- One of two upright side plates that hold a 19 mm wide camera in the nose of a racing-size drone. The camera has M2 screws in its sides, at a depth that differs between makes. Its tilt is set by hand and locked by those screws.
- The plate stands between a 2.5 mm floor and a 2 mm top plate. Columns hold these 30 mm apart, to ±0.03.
- Each of those plates has two slots for it, 5.2 x 2.2 mm, centred 7.5 mm either side of the plate's middle.
- Columns of 5.2 mm diameter stand 13 mm ahead of the middle and 17 mm behind it.
- There is no room for screws into the floor or top plate, yet nothing may rattle.
- Sheet faces are not machined, and thickness varies by 0.1 mm.
- Quantity: 2,000 a year.

With no screws allowed, the columns have to do the clamping. The shoulders are 30.1 mm apart, held to ±0.03, so they are always 0.04 to 0.16 mm taller than the columns and get squeezed when the top plate is tightened.

The plate is routed from 2 mm phenolic laminate. Four tabs, 5 mm long, locate it with 0.2 mm of play in the slots. They end 0.1 mm short of the floor's outer face and 0.2 mm short of the top plate's, and 0.5 mm chamfers lead them in. Round reliefs of 1.1 mm at the tab roots keep a cutter's corner radius from holding the shoulders off their seats.

The plate is 20 mm long at the tabs, which clears the front column by 0.4 mm, and 19 mm at the waist. Two M2 holes and a short slanting slot suit cameras of different depth.

Two zigzag slots, 1.1 mm wide, open up the plate above and below the camera screws. They need a 1 mm cutter.

CAD program (CadQuery, mm):

```python
"""Camera plate, drawn lying flat: x runs from the plate's middle towards the drone's tail, y up from the floor's upper face."""

import math

import cadquery as cq

M2_CLEAR = 2.1
FLOOR_T = 2.5
TOP_T = 2
CAMERA_T = 2
EDGE = 0.5  # chamfer round the plates
STANDOFF_L = 30

CAMERA_WAIST, CAMERA_FOOT, CAMERA_FLARE = 19, 4, 6.5  # length at mid-height; how far from a shoulder the waist ends and begins
TAB_PITCH, TAB_SLOT_L = 15, 5.2
TAB_PLAY, TAB_SHORT, TAB_R, RELIEF = 0.2, 0.1, 0.6, 1.1  # play in length and thickness, how far it ends inside its plate, its corners, the relief at its root
TAB_L = TAB_SLOT_L - TAB_PLAY
NIP = 0.1
CAMERA_H = STANDOFF_L + NIP
CAMERA_HOLES = [(-5, 14), (3.5, 18)]
CAMERA_SLOT = ((3.8, 12.2), (7.1, 13.4), 2.2)  # ends and width
ZIGZAG = [(-6, 8), (-4.5, 5.2), (-2.5, 8.2), (-0.6, 5.2), (1, 8), (2.8, 5.2), (5, 7.7), (7, 5.2)]
ZIGZAG_W = 1.1  # the upper zigzag mirrors the lower; each is one unbroken slot


def stroke(points, width):
    """A slot along a line of points."""
    shape = cq.Workplane("XY")
    for a, b in zip(points, points[1:]):
        angle = math.degrees(math.atan2(b[1] - a[1], b[0] - a[0]))
        shape = shape.union(
            cq.Workplane("XY")
            .moveTo((a[0] + b[0]) / 2, (a[1] + b[1]) / 2)
            .slot2D(math.dist(a, b) + width, width, angle)
            .extrude(CAMERA_T)
        )
    return shape


outer, inner, waist = (TAB_PITCH + TAB_L) / 2, (TAB_PITCH - TAB_L) / 2, CAMERA_WAIST / 2
low, high = TAB_SHORT - FLOOR_T, STANDOFF_L + TOP_T - TAB_SHORT

# half the outline, with the reliefs at the tabs' roots
plate = (
    cq.Workplane("XY")
    .moveTo(0, 0)
    .lineTo(inner - RELIEF, 0)
    .threePointArc((inner - RELIEF / 2, RELIEF / 2), (inner, 0))
    .lineTo(inner, low)
    .lineTo(outer, low)
    .lineTo(outer, CAMERA_FOOT)
    .lineTo(waist, CAMERA_FLARE)
    .lineTo(waist, CAMERA_H - CAMERA_FLARE)
    .lineTo(outer, CAMERA_H - CAMERA_FOOT)
    .lineTo(outer, high)
    .lineTo(inner, high)
    .lineTo(inner, CAMERA_H)
    .threePointArc((inner - RELIEF / 2, CAMERA_H - RELIEF / 2), (inner - RELIEF, CAMERA_H))
    .lineTo(0, CAMERA_H)
    .mirrorY()
    .extrude(CAMERA_T)
    .clean()
)

# the tabs' corners, then the bends between shoulders and waist
plate = plate.edges("|Z and (<Y or >Y)").fillet(TAB_R)
plate = (
    plate.edges("|Z")
    .edges(cq.selectors.BoxSelector((-outer - 1, CAMERA_FOOT - 1, -1), (outer + 1, CAMERA_H - CAMERA_FOOT + 1, CAMERA_T + 1)))
    .fillet(3)
)
plate = plate.faces("<Z or >Z").edges().chamfer(EDGE)

plate = (
    plate.cut(stroke(CAMERA_SLOT[:2], CAMERA_SLOT[2]))
    .cut(stroke(ZIGZAG, ZIGZAG_W))
    .cut(stroke([(x, CAMERA_H - y) for x, y in ZIGZAG], ZIGZAG_W))
)
plate = plate.faces(">Z").workplane(origin=(0, 0, 0)).pushPoints(CAMERA_HOLES).hole(M2_CLEAR)

result = plate
```
